This piece carries a robot door's upper hinge pin (5 mm), gear motor and sensors on a 25 mm square frame tube of aluminium 6063. Positions are in mm from the pin's axis, outboard then rearward. The tube's outer face is at -20.5, from 121 to 146 rearward. The motor hangs below, its shaft at 0, 78.5 in a 13 mm boss, with M4 threads at ±15, 65.5 and ±15, 113.5. A cheek that holds the pin's top is screwed down by M5 at -3.5, 50.5 and 14.5, 50.5. The open door's arm stops against an M5 screw at -19.9, -6.7. M5 x 0.5 proximity switches stand at 16.8, 24.9 and -11.2, -2.8. The robot's cover rounds the front corner with a 57 mm inner radius about -29.9, 40.8. A hand leaning on the door puts 100 N down on the pin. We need 400 a year.

Upper pin, motor and switches sit in one flat plate, so they can't drift apart. It is 6 mm 6061, which welds to the frame's tube. The outline is laser-cut first; the holes are drilled, reamed and tapped after welding, when the heat has done its pulling.

The weakest section is the 25 x 6 mm edge that is welded to the tube. With 100 N on the pin, 133.5 mm ahead of its middle, it is twisted by 13.4 N m, or 13,400 / (0.28 x 25 x 6²) = 53 MPa in shear. Weld-softened 6061 stands about 65.

The front corner follows the cover 1.5 mm inside it and backs it against knocks. That leaves only 2.4 mm of metal outside the pin's hole, the plate's thinnest spot. The motor's boss gets a 14 mm hole, so its screws alone locate it. Turned over, the same plate serves the other door.

The model, in CadQuery:

```python
"""Drive plate. Welded to the front upright; carries the upper hinge pin, a stop, the gear motor and two end switches.

Drawn for the left door. The origin lies midway between the robot's drive wheels, at half the plate's thickness;
x runs outboard, y rearward and z up, and the pin's axis stands at x = 251.5, y = -378.5.
"""

import math
import cadquery as cq

HALF, NOSE = 285, 278  # half width at the flank and at the nose
FRONT, FRONT_R, FRONT_CORNER = -436, 720, 60
BOW_Y, NOSE_Y = -200, -400  # the flank draws in between these
WALL = 3  # formed covers
DOOR_OPEN = 105
TUBE = 25
CARGO_W = 406
LINER_T = 1
SHIM_T = 2
FRAME_IN = CARGO_W / 2 + LINER_T + SHIM_T
RAIL_X = FRAME_IN + TUBE / 2
UPRIGHT_Y = -245
HINGE_X, HINGE_Y, MOTOR_Y = 251.5, -378.5, -300
ARM_SPOKE = -204
KNUCKLE_R = 5.5
HINGE_PLATE_T = 6
CHEEK_SCREWS = [(x, -328) for x in (248, 266)]
PIN_D = 5
END_SWITCHES = [(ARM_SPOKE - 10, 30), (ARM_SPOKE + DOOR_OPEN + 23, 11.5)]  # angle and radius about the hinge: shut, open; the spoke's edge leaves the first at 0.6 degrees
OPEN_STOP_R, OPEN_STOP_D = 21, 8.5  # the open leaf's arms meet the heads of two cap screws
OPEN_STOP = (ARM_SPOKE + DOOR_OPEN + math.degrees(math.asin((KNUCKLE_R + OPEN_STOP_D / 2) / OPEN_STOP_R)), OPEN_STOP_R)
GEAR_BOX_L = 58  # gearbox length
GEAR_END = 18  # from the shaft to the gearbox's far end
GEAR_BOSS = 13  # diameter of the bush round the shaft
GEAR_HX = 48  # fixing holes, along the gearbox
GEAR_HY = 30  # fixing holes, across


def polar(centre, radius, angle):
    """A point on a circle; the angle is in radians from x."""
    return centre[0] + radius * math.cos(angle), centre[1] + radius * math.sin(angle)


def front_quarter(inset=0.0):
    """The body's left front quarter seen from above: bowed front, round corner, flank that draws in toward the nose."""
    bow = ((NOSE_Y - BOW_Y) ** 2 + (HALF - NOSE) ** 2) / (2 * (HALF - NOSE))
    front_c, flank_c = (0, FRONT + FRONT_R), (HALF - bow, BOW_Y)

    # the corner's centre lies FRONT_CORNER inside both the front and the flank
    fr, br = FRONT_R - FRONT_CORNER, bow - FRONT_CORNER
    dx, dy = flank_c[0] - front_c[0], flank_c[1] - front_c[1]
    apart = math.hypot(dx, dy)
    turn = math.atan2(dy, dx) + math.acos((fr ** 2 + apart ** 2 - br ** 2) / (2 * fr * apart))
    corner_c = polar(front_c, fr, turn)
    lean = math.atan2(corner_c[1] - flank_c[1], corner_c[0] - flank_c[0])

    front_r, corner_r, flank_r = FRONT_R - inset, FRONT_CORNER - inset, bow - inset
    return (
        cq.Workplane("XY")
        .moveTo(0, BOW_Y)
        .lineTo(0, FRONT + inset)
        .threePointArc(polar(front_c, front_r, (turn - math.pi / 2) / 2), polar(front_c, front_r, turn))
        .threePointArc(polar(corner_c, corner_r, (turn + lean) / 2), polar(corner_c, corner_r, lean))
        .threePointArc(polar(flank_c, flank_r, lean / 2), (HALF - inset, BOW_Y))
        .close()
    )


def swung(angle, radius, about=(HINGE_X, HINGE_Y)):
    """A point of the left door gear; the angle runs from straight ahead toward the outside."""
    return about[0] + radius * math.sin(math.radians(angle)), about[1] - radius * math.cos(math.radians(angle))


def hinge_ear():
    """A hinge plate without its holes: it reaches from the upright to the pin and the stop, and backs the cover's corner."""
    side, back, nose = RAIL_X + TUBE / 2, UPRIGHT_Y + TUBE / 2, HINGE_Y - 12
    return (
        cq.Workplane("XY")
        .polyline([
            (side, back), (side, HINGE_Y + 10), (side - 7, HINGE_Y + 3),
            (side - 7, nose), (HINGE_X + 23, nose), (HINGE_X + 23, back),
        ])
        .close()
        .extrude(HINGE_PLATE_T / 2, both=True)
        .edges("|Z").edges("<X").fillet(3)
        .intersect(front_quarter(WALL + 1.5).extrude(HINGE_PLATE_T, both=True))
    )


def make_hinge_plate():
    """What this plate shares with the lower hinge's: the outline, and the holes for the pin, the stop and the cheek's screws."""
    return (
        hinge_ear()
        .faces(">Z").workplane(origin=(0, 0, 0))
        .pushPoints([(HINGE_X, HINGE_Y)]).hole(PIN_D)
        .pushPoints([swung(*OPEN_STOP), *CHEEK_SCREWS]).hole(5)
    )


result = (
    make_hinge_plate()
    .faces(">Z").workplane(origin=(0, 0, 0))
    .pushPoints([swung(*place) for place in END_SWITCHES]).hole(5)
    .pushPoints([(HINGE_X, MOTOR_Y)]).hole(GEAR_BOSS + 1)
    .faces(">Z").workplane(origin=(HINGE_X, MOTOR_Y + GEAR_BOX_L / 2 - GEAR_END, 0))
    .rarray(GEAR_HY, GEAR_HX, 2, 2).hole(4.5)
)
```
